The canopy covers the electronics of an 82 g toy quadcopter and shows a child which end is the tail. Measure from the craft's centre on the ground, nose to -y.

It rests on four ledges at z = 35.4, at y = -6 and y = 8 on both sides, reaching out to about x = ±23.5. Two pegs along x, at y = 1 and z = 39.6, hold it. Their heads are 5.8 mm across and bear at x = ±22.3; a 3.8 mm shoulder under each head locates the canopy, and barbs 3.9 mm across must pass first.

Four guard rings stand round it, centred at x and y = ±55.5. They reach 54.4 mm out from their centres and up to z = 36.3, and the canopy may pass over them but not touch. Propellers turn within 42.5 mm of the same centres. The box allows 70 mm of height. Some air should reach the inside. It carries no load but handling, and every gram costs flight time. Quantity: 100,000 a year.

With no load to carry, mass decides. I vacuum form it from 0.25 mm PET sheet; a moulded shell about 97 mm long could hardly be filled that thin.

Forming over a raised tool needs sloping sides, so the flanks lean in toward the crowned roof and the roof's edge has a 2 mm radius. The tail fin is formed in the same sheet, hollow and open below. It narrows upward to 4.2 mm and ends at z = 60.8, under the box's limit.

The rim is trimmed after forming. It runs at about z = 35.6 over the ledges, then rises toward nose and tail to pass over the rings. At the nose it has to rise early: with its corner at y = -27 only at z = 36.4, the rim would be at z = 36.25 near y = -24 and touch both front rings, which are about 36.3 high there. So I put that corner at z = 37.6, which lifts the rim to 37.2 near y = -24 and leaves about 0.9 mm. In plan the canopy stays outside the propellers' circles.

Each flank is flattened over 7 mm where a peg's head bears, so the thin sheet isn't pulled out of shape. The 4 mm holes let the barbs through and sit on the shoulders. A slot of 13 x 1.5 mm in the nose's groove lets air in.

The model, in CadQuery:

```python
"""Canopy."""

import math
import cadquery as cq

PLAY = 0.1
SKIN = 0.25
CANOPY_X, PEG_X, PEG_Y, PEG_Z = 23, 22.3, 1, 39.6
CANOPY_PLAN = ((0, -53.4), (5, -52), (9, -47), (14.2, -35), (18.6, -22), (21.5, -11), (CANOPY_X, PEG_Y), (22.3, 12), (20.6, 23), (17.7, 33), (12.8, 39.6), (6, 42.8), (0, 43.6))
CANOPY_MID_Y = -5
CANOPY_LEVELS = ((33, 1.04, 1.012), (PEG_Z, 1, 1), (47.5, 0.89, 0.96), (58.5, 0.67, 0.87))  # height, share of the plan's width and length
CANOPY_CROWN = ((-57, 39.6), (-44, 45.3), (-26, 50.3), (-12, 53.4), (2, 55.7), (15, 55.7), (28, 53.9), (48, 47.8))  # y, z
CROWN_HALF_W, CROWN_DROP, SHOULDER_R = 27, 8.5, 2
CANOPY_RIM = ((-60, 38.2), (-43, 37.4), (-27, 37.6), (-13, 35.7), (12, 35.5), (16, 39.5), (30, 42.8), (50, 43.3))  # y, z
RIM_ROUND = 4
FIN_SIDE = ((45.8, 33), (41, 60.8), (38, 60.8), (9, 56.4), (4, 33))  # y, z
FIN_FOOT_W, FIN_TIP_W, FIN_ROUND = 9.4, 4.2, 1.2
NOSE_GROOVE = ((-8.5, -2, 2, -0.1), (-11, -1.3, 1.3, 1), (-19, -1.15, 1.15, 1), (-27, -1, 1, 0.8), (-35, -0.3, 0.3, -0.1))  # y, its floor from x to x, depth
SIDE_GROOVE = ((2.5, 15.8, 16.2, -0.1), (-3, 11.4, 14.6, 0.7), (-15, 9.6, 12.6, 0.6), (-27, 7.4, 9.8, 0.45), (-41, 4.4, 6, -0.1))
GROOVE_SLOPE, SLOT_Y, SLOT_L, SLOT_W = 40, -19.5, 13, 1.5
BAR_Y, BAR_W, BAR_L, BAR_H = -5.5, 6.6, 1.4, 0.4
BAR_DEPTH, BAR_SLOPE = 2, 20
PANEL, PANEL_STEP, PANEL_SLOPE, PANEL_END = ((9.6, 2), (16, 21), (11, 33)), 0.8, 35, 24  # the sunken panel round the fin runs out at this y
PEG_SEAT_D, PEG_SEAT_LEAN = 7, 2  # the flank is flattened under each peg's head
PEG_HOLE_D = 4


def polar(radius, angle):
    return radius * math.cos(math.radians(angle)), radius * math.sin(math.radians(angle))


def both_sides(half):
    """An outline that is symmetric about x = 0, from its right half."""
    return [*half, *((-x, y) for x, y in reversed(half) if x)]


def peg_plane(side, depth=0, lean=0):
    """Across a peg, so far under its head; leaning, it lies along the canopy's seat."""
    out, up = polar(1, lean)
    return cq.Plane(origin=(side * (PEG_X - depth), PEG_Y, PEG_Z), xDir=(0, side, 0), normal=(side * out, 0, up))


def canopy_flanks(inset):
    sections = []
    for z, wide, long in CANOPY_LEVELS:
        across, along = wide - inset / CANOPY_X, long - inset / (CANOPY_PLAN[-1][1] - CANOPY_MID_Y)
        points = [cq.Vector(x * across, CANOPY_MID_Y + (y - CANOPY_MID_Y) * along, z) for x, y in both_sides(CANOPY_PLAN[::-1])]
        sections.append(cq.Wire.assembleEdges([cq.Edge.makeSpline(points, periodic=True)]))
    return cq.Solid.makeLoft(sections)


def canopy_roof(inset, step=0):
    """All that lies under the crowned roof, lowered by inset; a step lowers it further, by less and less toward the tail."""
    floor = CANOPY_LEVELS[0][0] - CROWN_DROP
    sections = []
    for y, z in CANOPY_CROWN:
        crown = z - inset - step * (PANEL_END - y) / (PANEL_END - PANEL[0][1])
        eaves = crown - CROWN_DROP
        section = (
            cq.Workplane("XZ", origin=(0, y, 0))
            .moveTo(-CROWN_HALF_W, eaves)
            .threePointArc((0, crown), (CROWN_HALF_W, eaves))
            .lineTo(CROWN_HALF_W, floor)
            .lineTo(-CROWN_HALF_W, floor)
            .close()
        )
        sections.append(section.val())
    return cq.Solid.makeLoft(sections)


def crown_z(y):
    return next(z0 + (z1 - z0) * (y - y0) / (y1 - y0) for (y0, z0), (y1, z1) in zip(CANOPY_CROWN, CANOPY_CROWN[1:]) if y <= y1)


def canopy_groove(rows, inset, side=1):
    """A shallow scoop along the roof."""
    roof, flare, sections = canopy_roof(0), 2 / math.tan(math.radians(GROOVE_SLOPE)), []

    def roof_z(x, y):
        upright = cq.Edge.makeLine(cq.Vector(x, y, 0), cq.Vector(x, y, 100))
        return max(vertex.Z for vertex in upright.intersect(roof).Vertices())

    for y, x0, x1, depth in rows:
        a, b = x0 - inset / 3, x1 + inset / 3
        za, zb = (roof_z(x, y) - depth - inset for x in (a, b))
        tilt = (zb - za) / (b - a) * flare
        corners = ((a, za), (b, zb), (b + flare, zb + 2 + tilt), (a - flare, za + 2 - tilt))
        sections.append(cq.Wire.makePolygon([cq.Vector(side * x, y, z) for x, z in corners], close=True))
    return cq.Solid.makeLoft(sections, True)


def canopy_seat(inset, side):
    """The flat under a peg's head, which ends in a step below it."""
    radius, height = PEG_SEAT_D / 2 + inset / 2, 2
    return (
        cq.Workplane(peg_plane(side, inset + PLAY, PEG_SEAT_LEAN))
        .circle(radius)
        .workplane(offset=height)
        .circle(radius + height * math.tan(math.radians(GROOVE_SLOPE)))
        .loft()
    )


def canopy_fin(inset):
    foot, top = FIN_SIDE[0][1], FIN_SIDE[1][1]
    profile = (
        cq.Workplane("YZ", origin=(-FIN_FOOT_W, 0, 0))
        .polyline([(y, z - inset * (z == foot)) for y, z in FIN_SIDE])
        .close()
    )
    if inset:
        profile = profile.offset2D(-inset, "intersection")
    front = both_sides([(FIN_FOOT_W / 2 - inset, foot), (FIN_TIP_W / 2 - inset, top)])
    return (
        profile.extrude(2 * FIN_FOOT_W)
        .intersect(cq.Workplane("XZ").polyline(front).close().extrude(-2 * FIN_SIDE[0][0]))
        .edges()
        .filter(lambda edge: edge.Center().z > foot + 1)
        .fillet(FIN_ROUND - inset)
    )


def canopy_panel(inset):
    """What the sunken panel takes off the roof."""
    depth = CROWN_DROP / 2
    z = crown_z(PANEL[0][1]) - inset
    sunken = cq.Wire.makePolygon([cq.Vector(x, y, z) for x, y in both_sides([(x + inset, y - inset) for x, y in PANEL])], close=True)
    bottom = sunken.offset2D(-depth * math.tan(math.radians(PANEL_SLOPE)), "intersection")[0].translate(cq.Vector(0, 0, -depth))
    return (
        cq.Workplane(obj=cq.Solid.makeLoft([sunken, bottom], True))
        .union(cq.Workplane(obj=cq.Solid.extrudeLinear(sunken, [], cq.Vector(0, 0, 1))))
        .cut(cq.Workplane(obj=canopy_roof(inset, PANEL_STEP)))
    )


def canopy_body(inset):
    """The canopy as a solid: its outside, or with an inset its inside, which is the forming tool."""
    foot = CANOPY_LEVELS[0][0]
    body = (
        cq.Workplane(obj=canopy_flanks(inset))
        .intersect(cq.Workplane(obj=canopy_roof(inset)))
        .edges()
        .filter(lambda edge: edge.BoundingBox().zmin > foot + 1)
        .fillet(SHOULDER_R - inset)
        .cut(canopy_panel(inset))
        .cut(cq.Workplane(obj=canopy_groove(NOSE_GROOVE, inset)))
    )
    for side in (-1, 1):
        body = body.cut(cq.Workplane(obj=canopy_groove(SIDE_GROOVE, inset, side)))
        body = body.cut(canopy_seat(inset, side))
    length, width = BAR_W - 2 * inset, BAR_L - 2 * inset
    spread = 2 * BAR_DEPTH * math.tan(math.radians(BAR_SLOPE))
    bar = (
        cq.Workplane("XY", origin=(0, BAR_Y, crown_z(BAR_Y) + BAR_H - inset))
        .slot2D(length, width)
        .workplane(offset=-BAR_DEPTH)
        .slot2D(length + spread, width + spread)
        .loft()
    )
    return body.union(bar).union(canopy_fin(inset))


def rim_trim():
    """All that lies below the rim."""
    start, end = CANOPY_RIM[0][0], CANOPY_RIM[-1][0]
    return (
        cq.Workplane("YZ", origin=(-CROWN_HALF_W, 0, 0))
        .polyline([*CANOPY_RIM, (end, 0), (start, 0)])
        .close()
        .extrude(2 * CROWN_HALF_W)
        .edges("|X")
        .filter(lambda edge: start + 1 < edge.Center().y < end - 1)
        .fillet(RIM_ROUND)
    )


def make_canopy():
    canopy = canopy_body(0).cut(canopy_body(SKIN))
    # the rim is trimmed to clear the rings
    canopy = canopy.cut(rim_trim())
    for side in (-1, 1):
        canopy = canopy.cut(cq.Workplane(peg_plane(side)).workplane(offset=-2).circle(PEG_HOLE_D / 2).extrude(4))
    # vent in the floor of the nose's groove
    vent = (
        cq.Workplane("XY", origin=(0, SLOT_Y, crown_z(SLOT_Y) - CROWN_DROP))
        .slot2D(SLOT_L, SLOT_W, 90)
        .extrude(2 * CROWN_DROP)
    )
    return canopy.cut(vent)


result = make_canopy()
```
